A tin robot's face, 30 wide and 36.5 high, closes the front of its head. The printed features must stand out in relief. Datum: bottom centre of the head; y back, front face at y = -13, in mm.

- Artwork, centre (x, z) and size: brows (±7.6, 30), 10.2 x 2.4; eyes (±7.3, 23.8), 8.6 x 5.4; mouth (0, 5.9), 13 x 5.6; nose from z = 23 down to 11.2.
- Head shell, inside this piece: outer faces at x = ±14.78 and z = 36.28. Tabs 4.5 wide rise from its crown at x = ±7, y = -9.5. Tabs 3 wide come out at both upper corners at y = -10.4 and turn down outside.
- Head floor: a tab 3.8 wide turns in through the front, underside at z = 0.8.
- Ears start at y = -6.8 on the sides.
- No sharp points; 20,000 a year.

Relief and flanges together call for drawing, so this is 0.22 mm DC01 drawn in two steps and then pierced for the tabs. The notches at the upper corners are cut in the flat blank, before drawing; cut afterwards, they would spare the sheet nothing.

The brows stand 0.45 mm proud, the eyes 0.55, the nose 0.65 and the mouth 0.7. All have 45 degree sides, with crests and feet rounded to 0.5 mm, so the printed sheet stretches gently there. A die with sharp edges at the feet would cut the print. The nose is a plain bar, 4 mm wide. Its sides lengthen the sheet across it by at most 0.54 mm, or 13%, against 16% across the brows. A cone 1.5 mm proud would stand out more, but its square underside would tear the sheet unless a slot cut it open below.

The side flanges are 4.5 mm deep and end 1.7 mm ahead of the ears. The top flange is 6 mm deep, to hold the two slots for the crown tabs with metal behind them. The upper corners are notched out. This spares them the deepest draw and lets the head shell's side tabs through. The flanges' free rear corners, two on each side and two on top, lie within reach, and left square they would be sharp points in 0.22 mm sheet. All six are rounded to 0.8 mm.

At the chin, a 4.4 x 1.5 mm window leaves a 0.8 mm bar for the floor's tab to hook over.

The model, in CadQuery:

```python
"""Face panel."""

from math import radians, tan
import cadquery as cq

TIN = 0.22
FOLD_R = 0.5  # inside the upright folds
TIP_R = 0.8  # the flanges' free corners
SLOT_W, SLOT_PLAY = 0.5, 0.3
RUN_OUT = 2  # the form runs on four times this below the chin, and is cut off at z = 0
HEAD_W, HEAD_H = 30, 36.5
HEAD_D, FACE_SIDE, FACE_TOP = 26, 4.5, 6
CROWN_TAB_X, CROWN_TAB_W, CROWN_TAB_BACK = 7, 4.5, 3.5
CHIN_BAR = 0.8
CHIN_WINDOW_W = 4.4
CHIN_WINDOW_H = 1.5
BROW = (7.6, 30, 10.2, 2.4, 0.45)  # x, z, width, height, relief
EYE = (7.3, 23.8, 8.6, 5.4, 0.55)
NOSE = (0, 17.1, 4, 11.8, 0.65)  # from brow to mouth each relief is higher than the last, so its crest is foremost
MOUTH = (0, 5.9, 13, 5.6, 0.7)
RELIEF_SLOPE, RELIEF_CORNER = 45, 1


def rounded_rect(width, height, radius):
    return cq.Sketch().rect(width, height).vertices().fillet(radius)


def face_form(inset):
    """The face with its brows, eyes, nose and mouth, and the flanges run on past their edges."""
    front = -HEAD_D / 2 + inset
    form = (
        cq.Workplane("XY")
        .box(HEAD_W - 2 * inset, -front, HEAD_H + 4 * RUN_OUT - 2 * inset, centered=(True, False, False))
        .translate((0, front, -4 * RUN_OUT + inset))
        .edges("not >Y")
        .fillet(FOLD_R + TIN - inset)
    )
    shrink = 2 * inset * tan(radians(90 - RELIEF_SLOPE) / 2)
    for x, z, width, height, relief in (BROW, EYE, NOSE, MOUTH):
        reliefs = (
            cq.Workplane("XZ", origin=(0, front, 0))
            .pushPoints(list({(-x, z), (x, z)}))
            .placeSketch(rounded_rect(width - shrink, height - shrink, RELIEF_CORNER - shrink / 2))
            .extrude(relief, taper=RELIEF_SLOPE)
        )
        form = form.union(reliefs).faces("<Y").edges().fillet(FOLD_R - inset)
    ground = form.faces("|Y").faces(">Y[-2]").val()  # the flat face round the reliefs' feet
    feet = [e for wire in ground.innerWires() for e in wire.Edges()]
    return form.newObject(feet).fillet(FOLD_R + inset)


def chin_window():
    return (
        cq.Workplane("XZ")
        .pushPoints([(0, CHIN_BAR + CHIN_WINDOW_H / 2)])
        .placeSketch(rounded_rect(CHIN_WINDOW_W, CHIN_WINDOW_H, TIN))
        .extrude(HEAD_D)
    )


CROWN_TAB_Y = -HEAD_D / 2 + CROWN_TAB_BACK

front, corner = -HEAD_D / 2, FOLD_R + 2 * TIN

flanges = (  # the flanges' depths
    cq.Workplane("YZ")
    .polyline([
        (front - FACE_TOP, 0), (front + FACE_SIDE, 0), (front + FACE_SIDE, HEAD_H - corner), (front + FACE_TOP, HEAD_H - corner),
        (front + FACE_TOP, HEAD_H + TIN), (front - FACE_TOP, HEAD_H + TIN),
    ])
    .close()
    .extrude(HEAD_W, both=True)
)
open_corners = (
    cq.Workplane("XZ")
    .pushPoints([(-HEAD_W / 2, HEAD_H), (HEAD_W / 2, HEAD_H)])
    .rect(2 * corner, 2 * corner)
    .extrude(HEAD_D)
)
crown_slots = (
    cq.Workplane("XY", origin=(0, 0, HEAD_H))
    .pushPoints([(-CROWN_TAB_X, CROWN_TAB_Y), (CROWN_TAB_X, CROWN_TAB_Y)])
    .rect(CROWN_TAB_W + SLOT_PLAY, SLOT_W)
    .extrude(-2 * TIN)
)

face = (
    face_form(0)
    .cut(face_form(TIN))
    .intersect(flanges)
    .cut(open_corners)
    .cut(chin_window())
    .cut(crown_slots)
)

# the free rear corners, four on the side flanges and two on the top one
side_tips = face.edges("|X").filter(lambda e: abs(e.Center().y - (front + FACE_SIDE)) < 1e-4)
top_tips = face.edges("|Z").filter(lambda e: abs(e.Center().y - (front + FACE_TOP)) < 1e-4)
result = face.newObject(side_tips.vals() + top_tips.vals()).fillet(TIP_R)
```
